- Closes a pluggable optical module, keeps 10.3 GHz noise inside and guards its edge card.
- Millimetres: x rearward from the nose shoulder, y from the middle, z up; the cage ends at z 11.5.
- Body: rim z 10, inner walls y 7.2; rear hooks from x 43.9, undersides z 10.7; M1.6 × 6 screws come up from z 3 at x −3.1, y ±5.3.
- Board: back z 9.25; pads 6 × 11 × 1.5 at x 4.2 and 40 want 10 to 30% squeeze.
- Card: middle z 8.75, end x 51.7; the host's connector needs 2 clear above the middle, and 15 width at most.
- Handle pins: knurled shanks, 1.1 over the crests, at x −15, z 10.8, entering from y ±7.9; 33 N each.
- Release: yoke slides over the nose, underside z 12.5; arm ears reach z 10.5 at x 18.3 to 19.3, y 8.1 to 8.6. They slide 2.1 forward in use, and enter from the sides at 2.4 forward.
- Label: 25.6 × 15 × 0.1.
- Optical port: axis z 5.8; the receptacle's flange starts at x −8 and tops out at z 10.3; a 1 mm conductive gasket behind it wants 0.25 squeeze; a 6.4 × 2.5 ferrule stub runs through both.
- Yearly need: 200,000.

The tightest spot is over the card. Connector room ends at z 10.75 and the cage at 11.5, so the guarding tongue runs from 10.8 to 11.45. Zinc fills that 0.65 mm wall, so the cover is a plated zinc die casting.

An open-and-shut die has no slides. The two pin holes, 1.0 mm wide and 2.5 deep, are therefore drilled from the sides, and the screw bosses are drilled and tapped. The screws engage 3.2 mm, two diameters.

At the rear, wedge-shaped toes bite 0.04 mm under the body's hooks, so screws are needed only at the nose. A lip reaches 0.65 mm below the seam inside the wall. Its ribs touch the wall every 7 mm, just under a quarter wave at 10.3 GHz.

The roof at z 10.4 leaves the pads 1.15 mm, a squeeze of 23%. Two tracks under the edges guide the ears, and a 0.1 mm recess keeps the label flush.

The model, in CadQuery:

```python
"""Cover."""

from math import radians, tan
import cadquery as cq

WIDTH, HEIGHT, NOSE_DROP = 18.35, 8.5, 3.0
SIDE = WIDTH / 2
LABEL_Z = NOSE_DROP + HEIGHT
STOP_X = 49.2  # stop face; the standard asks 48.2 or more from the nose
WALL_X = STOP_X - 3.2
CARD_T = 1.0
BACK_Z = LABEL_Z - 2.25  # the board's face toward the cover
CHIP_Z = BACK_Z - CARD_T  # its face that carries the parts
CONNECTOR_ROOM = 2.05  # from the card's middle to the tongue; the host's QSFP+ connector asks 2 or more
AXIS_Z = 5.8
FERRULE_X = -7.5
MOUTH_W, MOUTH_H = 12.7, 7.9
STUB = (6.4, 2.5)
DRAFT, CRUSH, WEDGE = 2, 0.04, 10  # the cover's toes and seam ribs are wedges that bite into the body
FRONT_X = -17.9
NOSE_X = -10.2
POST_X = 43.9
SEAM_Z = 10.0
NOSE_Z = 12.8
CHEEK_Y = 7.9
CHEEK_TOP = AXIS_Z + MOUTH_H / 2
TAB_X, TAB_Y, TAB_Z = (-3.9, -0.9), 8.5, 8.5
RECESS_X, RECESS_W, RECESS_DEPTH = (1.7, 16.4), 13.6, 0.3
LABEL_X, LABEL_W, LABEL_T = (17.4, 43.0), 15.0, 0.1
LID_X, TONGUE_X, TONGUE_W, TONGUE_STEP = 45.0, 51.4, 13.6, 0.05
TONGUE_Z = CHIP_Z + CARD_T / 2 + CONNECTOR_ROOM, LABEL_Z - TONGUE_STEP
FLOOR_Z, INSIDE_Y, ROOF_Z, VAULT_Z = 3.9, 7.0, 10.4, 11.6  # inside of the shell
HOOK_Y, HOOK_Z = 8.1, (9.6, 10.7)  # slots in the rear posts that take the cover's toes
LIP_Y, SEAM_RIBS = (6.2, 7.13), range(3, 39, 7)  # the cover's lip inside the seam; its ribs stand a quarter wave apart
SCREW_X = -3.1
SCREW_Y = 5.3
SCREW_D = 1.6
THREAD_L = 4.0
TAP_DRILL = 1.25
SHEET = 0.4
PLAY, CUT_PLAY = 0.1, 0.2  # at cast and moulded faces, at punched edges
REACH = 2.4
PIVOT_X, PIVOT_Z = -15.0, 10.8
PIN_HOLE = 1.0
PIN_GRIP = 2.5
YOKE_Z = 12.9
ARM_END = 19.3
EAR_X, EAR_Z, TRACK_Y = (ARM_END - 1, ARM_END), 10.5, (7.9, 8.7)  # an ear on each arm runs in a track under the cover
GATE_X = EAR_X[0] - REACH - CUT_PLAY, EAR_X[1] - REACH + PLAY  # the ear's way into its track
COLLAR_X = (FERRULE_X - 0.5, FERRULE_X + 0.95)
COLLAR_H = 9.0
GASKET_T = 1.0
SQUEEZE = 0.25
BULKHEAD_X, PASSAGE = COLLAR_X[1] + GASKET_T - SQUEEZE, (STUB[0] + 0.3, STUB[1] + 0.3)
BOARD_X = -1.0


def about(middle, size):
    return middle - size / 2, middle + size / 2


def lean(depth):
    return depth * tan(radians(DRAFT))


def block(x, y, z, radius=0, taper=0):
    """A block from the rectangle x, y at z[0] to z[1]; a positive taper narrows it on the way."""
    height = z[1] - z[0]

    def section(inset):
        sketch = cq.Sketch().rect(x[1] - x[0] - 2 * inset, y[1] - y[0] - 2 * inset)
        return sketch.vertices().fillet(radius - inset) if radius else sketch

    base = cq.Workplane("XY", origin=(sum(x) / 2, sum(y) / 2, z[0]))
    if not taper:
        return base.placeSketch(section(0)).extrude(height)
    end = section(abs(height) * tan(radians(taper))).moved(cq.Location(cq.Vector(0, 0, height)))
    return base.placeSketch(section(0), end).loft()


shoulder, slope, lip_z = 0.25, tan(radians(WEDGE)), BACK_Z + PLAY

# lid, with a rounded shoulder along each edge
lid_length = POST_X + 0.8
cover = (
    cq.Workplane("YZ", origin=(-1, 0, 0))
    .polyline([(0, SEAM_Z), (0, LABEL_Z), (-7.9, LABEL_Z), (-8.4, LABEL_Z - shoulder),
               (0.03 - SIDE, LABEL_Z - shoulder), (-SIDE, SEAM_Z)])
    .close()
    .extrude(lid_length)
    .edges(cq.selectors.NearestToPointSelector((lid_length / 2 - 1, 0.03 - SIDE, LABEL_Z - shoulder)))
    .fillet(0.45)
)

# nose block
nose = block((NOSE_X, 0), about(0, WIDTH), (SEAM_Z, NOSE_Z - shoulder), taper=1)
cover = cover.union(nose.faces(">Z").edges().fillet(0.35))
cover = cover.union(
    block((NOSE_X + 0.45, -0.45), about(0, WIDTH - 1.6), (NOSE_Z - shoulder, NOSE_Z), 0.7, taper=55)
)

# roof of the port, under the yoke; it lies on the body's cheeks and holds the pivot pins
roof = block((FRONT_X, NOSE_X + 0.2), about(0, 2 * CHEEK_Y), (CHEEK_TOP, YOKE_Z - SHEET - CUT_PLAY), taper=1)
cover = cover.union(roof.faces(">Z").edges("|X").fillet(0.3))
cover = cover.union(
    block((NOSE_X - 1, COLLAR_X[0]), about(0, MOUTH_W + 0.3), (CHEEK_TOP, CHEEK_TOP + 1), 0.3, taper=1)
)

# rear end between the posts
cover = cover.union(block((POST_X - 1, LID_X), about(0, 2 * INSIDE_Y), (SEAM_Z, LABEL_Z), 0.3, taper=1))

# toe, a wedge under the hook's edge
toe = (
    cq.Workplane("XZ")
    .polyline([(POST_X - 1, SEAM_Z), (LID_X, SEAM_Z),
               *[(x, HOOK_Z[1] + CRUSH - slope * (x - POST_X)) for x in (LID_X, POST_X - 1)]])
    .close()
    .extrude(HOOK_Y - PLAY)
)
cover = cover.union(toe)

# tongue over the card's edge
cover = cover.union(block((POST_X - 1, TONGUE_X), about(0, TONGUE_W), TONGUE_Z, 0.8))

# side tab
cover = cover.union(block(TAB_X, (-SIDE, -TAB_Y), (TAB_Z, SEAM_Z)))

# shallow recess
cover = cover.cut(block(RECESS_X, about(0, RECESS_W), (LABEL_Z, LABEL_Z - RECESS_DEPTH), 1.6, taper=60))
cover = cover.cut(
    block((LABEL_X[0] - PLAY, LABEL_X[1] + PLAY), about(0, LABEL_W + 2 * PLAY), (LABEL_Z, LABEL_Z - LABEL_T), 1.4)
)

# inside: hollows, then bulkhead, rear wall that props the tongue, seam lip, rib on the receptacle, and screw boss
hollow = block((COLLAR_X[0], POST_X), (-INSIDE_Y, INSIDE_Y), (ROOF_Z, CHEEK_TOP), 0.4, taper=-DRAFT)
vault = block((BULKHEAD_X + 1.6, -1.2), about(0, 2 * INSIDE_Y + 0.8), (VAULT_Z, CHEEK_TOP), 0.4, taper=-DRAFT)
cover = cover.cut(hollow).cut(vault.faces(">Z").edges().fillet(0.3))

hanging = [(AXIS_Z, ROOF_Z, (BULKHEAD_X + lean(ROOF_Z - AXIS_Z), BULKHEAD_X + 1.3), about(0, 2 * INSIDE_Y - 0.2)),
           (BACK_Z + 0.25, TONGUE_Z[0], (POST_X + 0.1, WALL_X), about(0, TONGUE_W - 0.2)),
           (lip_z, ROOF_Z, (BOARD_X, POST_X + 0.5), (-LIP_Y[1], -LIP_Y[0])),
           (AXIS_Z + COLLAR_H / 2, ROOF_Z, (COLLAR_X[0] - 0.3, COLLAR_X[1]), (-5.5, -4.0))]
for low, high, x, y in hanging:
    cover = cover.union(block(x, y, (low, high), 0.2, taper=-DRAFT))

for x in SEAM_RIBS:  # seam ribs
    rib = cq.Solid.makeCone(
        0.5 - slope * (SEAM_Z - lip_z), 0.5 + slope * (ROOF_Z - SEAM_Z), ROOF_Z - lip_z,
        cq.Vector(x, 0.5 - INSIDE_Y - lean(SEAM_Z - FLOOR_Z) - CRUSH, lip_z),
    )
    cover = cover.union(cq.Workplane(obj=rib))

# track of the arm's ear, and its gate
track_z = (EAR_Z + CUT_PLAY, SEAM_Z)
cover = cover.cut(
    block((GATE_X[0], ARM_END + 2 * CUT_PLAY), (-TRACK_Y[1], -TRACK_Y[0]), track_z, taper=-DRAFT)
)
cover = cover.cut(block(GATE_X, (-SIDE - 1, -TRACK_Y[0]), track_z, taper=-DRAFT))

boss = cq.Solid.makeCone(
    1.6, 1.6 + lean(VAULT_Z - AXIS_Z), VAULT_Z - AXIS_Z, cq.Vector(SCREW_X, -SCREW_Y, AXIS_Z)
)
screw = cq.Workplane("XY", origin=(SCREW_X, -SCREW_Y, AXIS_Z))
cover = (
    cover.union(cq.Workplane(obj=boss))
    .cut(screw.circle(SCREW_D / 2).extrude(THREAD_L))
    .cut(screw.circle(TAP_DRILL / 2).extrude(THREAD_L + 1))
)

# passage for the ferrule stub
cover = cover.cut(
    block((BULKHEAD_X - 1, BULKHEAD_X + 1.5), about(0, PASSAGE[0]), (AXIS_Z, AXIS_Z + PASSAGE[1] / 2))
)

# chamfer on the casting's half of the bulkhead, which wedges past the gasket
gasket_lead = (
    cq.Workplane("XZ")
    .polyline([(BULKHEAD_X, AXIS_Z), (BULKHEAD_X + 0.4, AXIS_Z), (BULKHEAD_X, AXIS_Z + 0.6)])
    .close()
    .extrude(INSIDE_Y)
)
cover = cover.cut(gasket_lead)

# the pin bottoms in its hole, which sets the bail's end play
pin_hole = cq.Workplane("XZ", origin=(PIVOT_X, -CHEEK_Y, PIVOT_Z)).circle(PIN_HOLE / 2).extrude(-PIN_GRIP)
cover = cover.cut(pin_hole)

# keep the near half and mirror it
near_half = cq.Workplane("XZ").rect(200, 200).extrude(WIDTH)
result = cover.intersect(near_half).mirror("XZ", union=True)
```
